A welding positioner's column is bolted to a welded base. This part is the base's seat for it. Measure from its centre, X toward the load.

- Above: the column's foot, 800 (X) × 1,040 mm, ground flat. Six M20 screws come down at X −340, −40 and 260, Y ±477, and reach 29 mm below the foot. Two 16 mm dowels stand at X −360, Y ±250.
- Below: a frame of 20 mm walls, 790 × 1,030 mm outside and 115 mm high, on which this part lies.
- Cables rise through a 500 × 640 mm opening in the foot.
- The column tips toward +X with about 70 kNm.
- The welded base is too large for the shop's mills. Its grinder takes it, but removes only 0.5 mm.
- 40 a year, indoors.

The seat must be flat after welding, and only 0.5 mm can come off then. So I plasma-cut S235 plate of 30 mm, mill 2.5 mm off while it is loose, weld and stress relieve the base, and grind the last 0.5 mm. That leaves 27 mm.

If the column tips about its front edge, each rear screw pulls 70,000 × 0.74 / (2 × 0.761) = 34,000 N. An M20 thread through 27 mm bears that easily, so the holes are tapped right through and need no nuts inside the base. They pass the side walls by 8 mm, which keeps the pull close to the walls and the plate's bending small.

The outline matches the foot and stands 5 mm beyond the walls all round, as a land for the corner weld. The window repeats the foot's opening, with 50 mm corners. The screw holes are drilled after grinding, and the dowel holes are reamed together with the foot.

CAD program (build123d, mm):

```python
"""Pad."""

from build123d import *

def grid_points(xs, ys):
    return [(x, y) for x in xs for y in ys]


STOCK = 3
WINDOW_R = 50
PAD_L = 800
PAD_W = 1040
PAD_T = 30 - STOCK
PAD_WINDOW = (500, 640)  # cable way through floor plate, pad and foot
FOOT_BOLTS = grid_points((-340, -40, 260), (-477, 477))
FOOT_DOWELS = [(-360, -250), (-360, 250)]


def holes(points, diameter):
    """Through holes along z; a tapped one is drawn at its major diameter."""
    with Locations(*points):
        Hole(diameter / 2)


with BuildPart() as pad:
    with BuildSketch():
        Rectangle(PAD_L, PAD_W)
        RectangleRounded(*PAD_WINDOW, WINDOW_R, mode=Mode.SUBTRACT)
    extrude(amount=PAD_T)
    holes(FOOT_BOLTS, 20)
    holes(FOOT_DOWELS, 16)

result = pad.part
```
